- The tower on the deck of a small toy submarine. It gives the boat its look and must weigh little, as it sits above the centre of buoyancy.
- Datum: boat's nose; x aft, z up from the hull's axis.
- It stands on the flat ABS deck at z = 19, over a locating pad 0.8 high, from x = 29.9 to 47.8 and up to 4.8 wide, narrow and rounded in front.
- A water outlet, 18.6 across, is centred at x = 51.8; the tower may cover only its front part.
- The display case leaves 15 mm above the deck.
- Load: a fingertip's 20 N sideways at the top.
- Pool water, 10 to 30 °C.
- 100,000 a year.

Weight up here costs stability, so the sail is a hollow ABS moulding with walls of about 1.1 mm. ABS also bonds to the deck with solvent cement, which closes the hollow and keeps its air in.

The plan is a streamlined 23.3 x 7.2 mm, from x = 28 to 51.3. It narrows to less than 1 mm at the back, where it reaches over the water outlet, and so covers little of it. The hollow drops over the deck's pad and needs no other location.

It stands about 8 mm high. A 20 N push at the top gives 160 N mm at the foot, on a section modulus of roughly 70 mm³: about 2 MPa.

The mould parts along the middle seam, so the ports and panels on both sides, 0.15 mm deep, draw straight out. The roof falls 1.5 degrees to each side for the same reason. A slide from below forms the foot and the hollow.

The model, in CadQuery:

```python
"""Sail."""

import math
import cadquery as cq

SIDES = (-1, 1)  # port, starboard
LEAD_IN = 0.3
MARK_DEEP = 0.15
SKIN = 1.1  # wall of deck, sail and keel
DECK_HALF = 5.7
DECK_TOP = 19
SAIL_PLAN = ((28, 0), (29.6, 1.6), (33.5, 3), (39, 3.6), (45.5, 2.6), (51.3, 0.4))
SAIL_ROOM = ((29.8, 0), (31, 1), (34, 1.9), (39, 2.5), (43.5, 1.9), (47.8, 0.6))
SAIL_TOP = 26.8
SAIL_RAKE = 1.5
SAIL_DRAFT = 1.5
SAIL_PANEL = ((27, 25), (32.6, 23.9), (32.6, 22.1), (27, 20.3))
SAIL_PORTS, SAIL_DOOR = ((33.6, 21.1, 0.9), (37.7, 21.4, 0.7), (44.5, 21.4, 0.9)), (39.2, 20.6, 1.7)  # x, z, size
SAIL_FLAP, SAIL_EDGE_R = (49.2, 26), 0.3  # x and top of the panel at the trailing edge


def streamlined(half, z, lean=0.0):
    """A section of the sail or of its hollow, round at the front and cut square at the back."""
    points = [(x + lean * (y == 0), max(y - lean, y * 0.8)) for x, y in half]
    outline = points[:0:-1] + [points[0]] + [(x, -y) for x, y in points[1:]]
    return cq.Workplane(origin=(0, 0, z)).spline(outline).close().val()


def sail_form(plan, top, inset=0.0):
    lean = (top - DECK_TOP) * math.tan(math.radians(SAIL_DRAFT))
    sections = [streamlined(plan, DECK_TOP, inset), streamlined(plan, top, inset + lean)]
    return cq.Workplane(obj=cq.Solid.makeLoft(sections, True))


flap_x, flap_top = SAIL_FLAP
flap_end = SAIL_PLAN[-1][0]
flap_bottom = flap_top - (SAIL_TOP - DECK_TOP)
marks = cq.Workplane("XZ").polyline(SAIL_PANEL).close()
for x, z, d in SAIL_PORTS:
    marks = marks.moveTo(x, z).circle(d / 2)
marks = (
    marks.polyline(
        [
            (flap_x, flap_top),
            (flap_end, flap_top),
            (flap_end, flap_top - LEAD_IN),
            (flap_x + LEAD_IN, flap_top - LEAD_IN),
            (flap_x + LEAD_IN, flap_bottom),
            (flap_x, flap_bottom),
        ]
    )
    .close()
    .moveTo(*SAIL_DOOR[:2])
    .rect(SAIL_DOOR[2], SAIL_DOOR[2])
    .extrude(DECK_HALF, both=True)
    .cut(sail_form(SAIL_PLAN, SAIL_TOP + 1, MARK_DEEP))
)

rake = math.radians(SAIL_RAKE)
sail = sail_form(SAIL_PLAN, SAIL_TOP + 1)
for side in SIDES:  # the top rises aft, and falls to both sides from its seam
    slope = cq.Plane(
        origin=(SAIL_DOOR[0], 0, SAIL_TOP),
        xDir=(math.cos(rake), 0, math.sin(rake)),
        normal=(-math.sin(rake), side * math.sin(rake), math.cos(rake)),
    )
    sail = sail.cut(cq.Workplane(slope).rect(60, 60).extrude(10))
sail = (
    sail.edges()
    .filter(lambda edge: edge.geomType() == "BSPLINE" and edge.BoundingBox().zmin > DECK_TOP + 1)
    .fillet(SAIL_EDGE_R)
    .cut(marks)
    .cut(sail_form(SAIL_ROOM, SAIL_TOP - SKIN - 0.2))
)

result = sail
```
